A small swinging latch on our gripper needs a surround that keeps fingers and rags out from the sides and below. It is sandwiched between a cam plate behind and a flat cover in front, both 67 wide and 40 high where they meet it.

Take the bottom centre of the cam plate's front face as datum. Two M4 screws run through cover, surround and cam plate at x = ±25, z = 5. The pendulum drops in from above, so the top stays open. Its front face is 13.7 mm ahead of the datum face. Its rounded end comes down to z = 8.5. It swings out to 28.4 mm left of centre in work, and to 29.4 mm at its stop. Behind it, raised cams on the plate stand 7 mm ahead of the datum face, within 21.6 mm of centre and down to z = 10.

It carries no load except knocks and the clamping of the two screws. Thirty a year, indoors, wiped damp.

With the top open and both faces covered, this is a flat U, so it can be cut from plate in one outline. I use black acetal, milled to the outline, with the two screw holes drilled. At 16 mm it is too thick for a clean, square laser cut. It doesn't rust, and a pendulum that brushes it isn't harmed.

The plate is 16 mm thick, which leaves 2.3 mm between pendulum and cover. The legs are 4 mm, for an opening 59 wide. That clears the pendulum's working swing by 1.1 mm, and by 0.1 mm if it is pushed against its stop. The floor is 7 mm, 1.5 below the pendulum's lowest point.

The screws stand so high that a square inner corner would break into their 4.5 mm holes. A 12 mm radius in each lower corner fills in around them and leaves 1.6 mm of plastic, while the pendulum's round end still passes.

CAD program (build123d, mm):

```python
"""Latch housing. The origin lies 73 mm above the brief's datum; y points up, and z to the front."""

from build123d import *

CLEARANCE = {4: 4.5, 5: 5.5, 6: 6.6}
BOX_W, BOX_TOP, BOX_BOTTOM, BOX_R = 67, -33, -73, 2
BOX_SCREW, BOX_SCREWS = 4, ((-25, -68), (25, -68))
HOUSING_T = 16
HOUSING_LEG, HOUSING_FLOOR, HOUSING_R = 4, 7, 12


def latch_outline(height):
    """The outline that the housing shares with cam plate and cover, without the screw holes."""
    with BuildSketch() as outline, Locations((0, BOX_BOTTOM + height / 2)):
        RectangleRounded(BOX_W, height, BOX_R)
    return outline.sketch


with BuildPart() as housing:
    with BuildSketch() as outline:
        add(latch_outline(BOX_TOP - BOX_BOTTOM))
        with Locations((0, BOX_BOTTOM + HOUSING_FLOOR)):
            RectangleRounded(BOX_W - 2 * HOUSING_LEG, BOX_W, HOUSING_R, align=(Align.CENTER, Align.MIN), mode=Mode.SUBTRACT)
    extrude(amount=HOUSING_T)
    with Locations(*BOX_SCREWS):
        Hole(CLEARANCE[BOX_SCREW] / 2)

result = housing.part
```
